The rear end of a dolly's track turns round an idler: two chain sprockets on a hub that runs on a fixed axle. Design the hub. All distances count outward from the track plate's outer face.

- Free length for the hub: 0 to 81 mm.
- Bearings: two taper roller bearings 25 x 47 x 15, from 12 to 27 and from 54 to 69, with the backs of their outer rings at 27 and 54. A 35 x 47 x 7 shaft seal closes each end; its lip runs on the axle's side.
- Sprockets: a pack from 35.7 to 60.3, with 56.3 mm bores and four 8.5 mm holes on a 71 mm circle. M8 x 35 screws come from outside.
- The chain passes 52.9 mm from the axis.
- Chain load on the hub: up to 9.3 kN, in the middle of the pack. No drive torque.
- Mud and water; 500 a year.

The hub only carries a radial load, and no seal or gear runs on it, so unhardened S355 will do. It is turned from a billet and zinc plated.

It runs from 1.5 to 79.5 mm, which leaves 1.5 mm free at each end. Both ends are bored 0.045 mm under 47 mm, a tight press fit, because the outer rings turn with the load standing still and would otherwise creep. Each bore takes a bearing and, outside it, the seal. Between them the bore narrows to 41 mm, which gives each outer ring a 3 mm shoulder.

The outside is 56 mm, the sprockets' pilot, and leaves 4.5 mm of wall over the bearings. An 85 mm flange, 12 mm thick, backs the pack at 35.7. It stays well inside the chain. Its four M8 threads go right through; the screws reach 10.4 mm into them.

CAD program (CadQuery, mm):

```python
"""Idler hub."""

import cadquery as cq

WHEEL_BEARING = (25, 47, 15)
BEARING_SEAL = (35, 47, 7)
HUB_GRIP = 0.045
CHAIN_AT = 48
AXLE_SPAN = 81
HUB_COLLAR = (BEARING_SEAL[0], 12)
CUP_BACKS = (HUB_COLLAR[1] + WHEEL_BEARING[2], AXLE_SPAN - HUB_COLLAR[1] - WHEEL_BEARING[2])  # back to back, with a sleeve between the cones
HUB_FROM, HUB_PILOT, HUB_FLANGE, HUB_BORE, HUB_SCREW_R = 1.5, 56, 85, 41, 35.5
HUB_TO = AXLE_SPAN - HUB_FROM
WHEEL_SCREWS = 4
SCREW_D = 8
SPROCKET_T = 8
SPROCKET_GAP = 8.6
SPROCKET_AT = CHAIN_AT - SPROCKET_GAP / 2 - SPROCKET_T
EDGE = 0.5

HUB_SEAT = WHEEL_BEARING[1] - HUB_GRIP
IDLER_FLANGE_T = 12

flange = (
    cq.Workplane("XY", origin=(0, 0, SPROCKET_AT - IDLER_FLANGE_T))
    .circle(HUB_FLANGE / 2)
    .extrude(IDLER_FLANGE_T)
    .edges("%CIRCLE")
    .chamfer(EDGE)
)

hub = (
    cq.Workplane("XY", origin=(0, 0, HUB_FROM))
    .circle(HUB_PILOT / 2)
    .extrude(HUB_TO - HUB_FROM)
    .edges("%CIRCLE")
    .chamfer(EDGE)
    .union(flange)
)

# each seat takes a cup and a seal
hub = (
    hub.faces(">Z").workplane(origin=(0, 0, 0))
    .cboreHole(HUB_BORE, HUB_SEAT, HUB_TO - CUP_BACKS[1])
    .faces("<Z").workplane(origin=(0, 0, 0))
    .hole(HUB_SEAT, CUP_BACKS[0] - HUB_FROM)
)

# lead-ins of the bore and of the two seats
hub = hub.edges("%CIRCLE").edges(cq.selectors.RadiusNthSelector(0)).chamfer(EDGE)
hub = hub.faces("<Z or >Z").edges(cq.selectors.RadiusNthSelector(0)).chamfer(EDGE)

# tapped through the flange
screw_holes = (
    cq.Workplane("XY", origin=(0, 0, SPROCKET_AT))
    .polarArray(HUB_SCREW_R, 0, 360, WHEEL_SCREWS)
    .circle(SCREW_D / 2)
    .extrude(-IDLER_FLANGE_T)
)

result = hub.cut(screw_holes)
```
